Users watch a spinning rotor through this hinged cover, press it shut with a finger and later let it spring up 85 degrees. In mm from spindle and bench, shut, rear +y: the loaded rotor stays within radius 66 and below z 96; the bowl's rim is radius 71.5 at z 80.5 and widens to 82.5 at z 69.5; stops stand at z 73.9, out to radius 85.7. The 2.5 pin lies at y 87.5, z 80.5, in a block 44 wide with its back at y 92.5 and a 6.4 notch in the middle. In that notch, right under the pin, a switch plunger must be free when shut and held at least 3.9 from the axis from about 20 degrees on. Spring wires, 0.9 thick, push up at x ±25 to ±26.5, y 73.4, z 83.2. The latch at y -75 grips a head 5.2 wide and 3 high, foot at z 70.7, on a 2.4 neck. The open edge must take 10 N. Yearly need: 20,000.

The cover must be clear and tough, so I mould it in polycarbonate with a polished cavity. A dome 2.5 mm thick, radius 86 mm at the rim and 135 mm above the bench, is stiff without ribs across the view. A dent of about 36 x 22 mm toward the front shows where to press.

At the rear a hood 61 mm wide covers the hinge block, with an ear at each end. Its heel lands flat on the block's back at 85 degrees. A 10 N push at the edge, 173 mm up, becomes about 230 N there, since the heel bears only about 7.5 mm below the pin. An eye in the notch takes much of this between the block's beds. The eye also carries the cam for the plunger, and its side ribs locate the lid.

Ribs with open notches catch the spring wires, which saves cross holes. The striker has a tapered foot to find the latch, and a web and ribs brace it.

The model, in CadQuery:

```python
"""Lid. Drawn shut."""

from math import acos, asin, cos, pi, radians, sin

import cadquery as cq

WALL, DRAFT = 2.5, 1
SIDES = (1, -1)
RIM_Z = 80.5
OPEN, LID_R, LID_Z, TOP_Z = 85, 86, 75.5, 135
DOME_R = (LID_R**2 + (TOP_Z - LID_Z) ** 2) / (2 * (TOP_Z - LID_Z))
HINGE_Y, HINGE_Z, PIN_D = 87.5, 80.5, 2.5
BLOCK_Z = 83
BACK_Y = 92.5
HOOD_X, HOOD_Y, ROOF_Z, HOOD_Z, APRON_R, APRON_Z = 30.5, 96, 86.2, 89.2, 81.5, 80
NOTCH_X = 3.2
NOTCH_Z = 75.4
EYE_X, EYE_R, CAM_R, CAM_RAMP = 2.1, 3, 4.5, 20  # the lid's middle eye, in the block's notch
HEAD_X, PIN_HEAD = HOOD_X - 1, (3.6, 1)
PAD_TILT, PAD_DEPTH, PAD_R = 38, 3, 26
PAD = cq.Location((0, 0, TOP_Z - DOME_R), (1, 0, 0), PAD_TILT) * cq.Location((0, 0, DOME_R - PAD_DEPTH + PAD_R))
WIRE = 0.9
COIL_R = 2.7
COILS = 8
PITCH = 0.95
COIL_X = 15.7
LID_LEG = 12.5
HOOK_R = 1.6
HOOK_X = COIL_X + PITCH * COILS + HOOK_R
LATCH_Y = -75
STRIKER_Z = 70.7
STRIKER_H = 3
STRIKER_NECK = 1.2


def prism(plane, points, width, origin=(0, 0, 0)):
    """An outline, extruded evenly to both sides of its plane."""
    return cq.Workplane(plane, origin=origin).workplane(offset=-width / 2).polyline(points).close().extrude(width)


def block(x, y, z, draft=0):
    """A box over the spans x and y, which narrows by its draft from z[0] to z[1]."""
    return (
        cq.Workplane("XY", origin=(sum(x) / 2, sum(y) / 2, z[0]))
        .rect(abs(x[1] - x[0]), abs(y[1] - y[0]))
        .extrude(z[1] - z[0], taper=draft)
    )


def span(half):
    return (-half, half)


def mirrored(points):
    return points + [(-p[0], *p[1:]) for p in reversed(points)]


def dome(inset):
    radius, center_z = DOME_R - inset, TOP_Z - DOME_R
    low = asin((LID_Z - center_z) / radius)
    middle = (low + pi / 2) / 2
    return (
        cq.Workplane("XZ")
        .moveTo(0, LID_Z)
        .lineTo(radius * cos(low), LID_Z)
        .threePointArc((radius * cos(middle), center_z + radius * sin(middle)), (0, center_z + radius))
        .close()
        .revolve(360, (0, 0, 0), (0, 1, 0))
    )


def press_pad(inset):
    """The barrel that dents the oval finger pad into the dome."""
    return (
        cq.Workplane(cq.Plane(PAD))
        .moveTo(-30, 0)
        .lineTo(-30, PAD_R + inset - 3.5)
        .threePointArc((0, PAD_R + inset), (30, PAD_R + inset - 3.5))
        .lineTo(30, 0)
        .close()
        .revolve(360, (0, 0, 0), (1, 0, 0))
    )


def heel_z(y):
    """The heel's face, which lies flat on the back of the hinge block when the lid is open."""
    return HINGE_Z + (BACK_Y + 0.07 - HINGE_Y - (y - HINGE_Y) * cos(radians(OPEN))) / sin(radians(OPEN))


def lid_eye():
    """Carries the heel's load to the pin between its two beds; its ribs locate the lid sideways, and its cam works the lid switch."""
    # Angle at which the cam's ramp meets its round
    tip = acos(EYE_R * cos(radians(CAM_RAMP)) / CAM_R) - radians(90 + CAM_RAMP)
    top = ROOF_Z + 1 - HINGE_Z
    return (
        cq.Workplane("YZ", origin=(-NOTCH_X, HINGE_Y, HINGE_Z))
        .moveTo(-EYE_R, 0)
        .threePointArc((-EYE_R * cos(pi / 4), -EYE_R * sin(pi / 4)), (0, -EYE_R))
        .lineTo(CAM_R * cos(tip), CAM_R * sin(tip))
        .threePointArc((CAM_R * cos(tip / 2), CAM_R * sin(tip / 2)), (CAM_R, 0))
        .lineTo(CAM_R + 0.1, top)
        .lineTo(-EYE_R - 0.1, top)
        .close()
        .extrude(2 * NOTCH_X)
        .edges("|X")
        .edges("<Z")
        .fillet(2)
        .intersect(block(span(EYE_X), (80, HOOD_Y), (ROOF_Z + 1, NOTCH_Z), 0.5))
        .union(block(span(NOTCH_X - 0.2), (HINGE_Y + 2.3, HINGE_Y + 4), (ROOF_Z + 1, HINGE_Z - 1), 0.5))
    )


hook_y, heel = HINGE_Y - LID_LEG - HOOK_R, HOOD_Y - 1.5
room = dome(WALL).cut(press_pad(WALL))

hood = (
    prism("YZ", [(60, LID_Z), (HOOD_Y, LID_Z), (HOOD_Y - 0.2, HOOD_Z), (60, HOOD_Z)], 2 * HOOD_X)
    .edges("|X")
    .edges(">Y")
    .fillet(heel_z(HOOD_Y) - LID_Z)
    .edges("|X")
    .edges(">Z")
    .edges(">Y")
    .fillet(2)
    .intersect(block(span(HOOD_X), (50, 100), (LID_Z, HOOD_Z), DRAFT))
)

hood_room = prism(
    "YZ",
    [(60, LID_Z), (100, LID_Z), (100, heel_z(100)), (heel, heel_z(heel)), (heel - 1.5, ROOF_Z), (60, ROOF_Z)],
    2 * HOOD_X,
).intersect(block(span(HOOD_X - WALL), (50, 110), (LID_Z, HOOD_Z), DRAFT))

# curved wall in front of the hinge, notched for the springs' legs
apron = (
    cq.Workplane("XZ")
    .polyline([(APRON_R - 1.7, APRON_Z), (APRON_R - 0.2, APRON_Z), (APRON_R, ROOF_Z + 1), (APRON_R - 2, ROOF_Z + 1)])
    .close()
    .revolve(360, (0, 0, 0), (0, 1, 0))
    .intersect(block(span(HOOD_X - 1), (60, 90), (LID_Z, HOOD_Z)))
)
for s in SIDES:
    apron = apron.cut(block((s * (HOOK_X - HOOK_R - 1.2), s * (HOOK_X + 1)), (60, 90), (APRON_Z, BLOCK_Z + 1), DRAFT))

# Bearing pad inside the ear; rib for the spring's hook, with a notch in place of a cross hole
ribs = (
    block((HOOD_X - 4.3, HOOD_X - 1), (HINGE_Y - 3, HINGE_Y + 3), (ROOF_Z + 1, HINGE_Z - 3), DRAFT)
    .union(block((HOOK_X, HOOK_X + 1.8), (69, 76.3), (100, HINGE_Z + 1), 0.5))
    .cut(block((HOOK_X - 1, HOOK_X + 2.5), (hook_y - 0.7, hook_y + 0.7), (HINGE_Z, HINGE_Z + COIL_R + WIRE / 2)))
)
# web and ribs that brace the striker
for x, y in ((4.5, -71.5), (11.2, -73.5)):
    ribs = ribs.union(block((x - 0.8, x + 0.8), (-84, y), (100, RIM_Z + 2.5), 0.5))
ribs = (
    ribs.mirror("YZ", union=True)
    .union(block(span(15), (LATCH_Y - 2.6, LATCH_Y - 0.8), (100, RIM_Z + 2.5), 0.5))
    .union(block(span(2.8), (LATCH_Y - 1.6, LATCH_Y + 1.6), (100, LID_Z), 0.5))
    .intersect(dome(WALL / 2))
)

striker = prism(
    "XZ",
    mirrored([
        (STRIKER_NECK, LID_Z),
        (STRIKER_NECK, STRIKER_Z + STRIKER_H),
        (2.6, STRIKER_Z + STRIKER_H),
        (2.6, STRIKER_Z + 1.4),
        (1.5, STRIKER_Z),
    ]),
    4,
    origin=(0, LATCH_Y, 0),
).intersect(prism("YZ", mirrored([(1.35, LID_Z), (0.7, STRIKER_Z)]), 6, origin=(0, LATCH_Y, 0)))  # lead-in

lid = (
    dome(0)
    .union(hood)
    .edges(
        cq.selectors.NearestToPointSelector((HOOD_X, 78, HINGE_Z + 1))
        + cq.selectors.NearestToPointSelector((-HOOD_X, 78, HINGE_Z + 1))
    )
    .fillet(4)
    .cut(press_pad(0))
    .cut(room)
    .cut(hood_room)
    .union(ribs)
    .union(striker)
    .union(apron)
    .union(lid_eye())
    .cut(cq.Workplane("YZ", origin=(0, HINGE_Y, HINGE_Z)).cylinder(2 * HOOD_X, PIN_D / 2 + 0.12))
)
for s in SIDES:
    lid = lid.cut(
        cq.Workplane("YZ", origin=(s * HOOD_X, HINGE_Y, HINGE_Z))
        .cylinder(2 * (HOOD_X - HEAD_X + 0.5), PIN_HEAD[0] / 2 + 0.2)
    )

result = lid
```
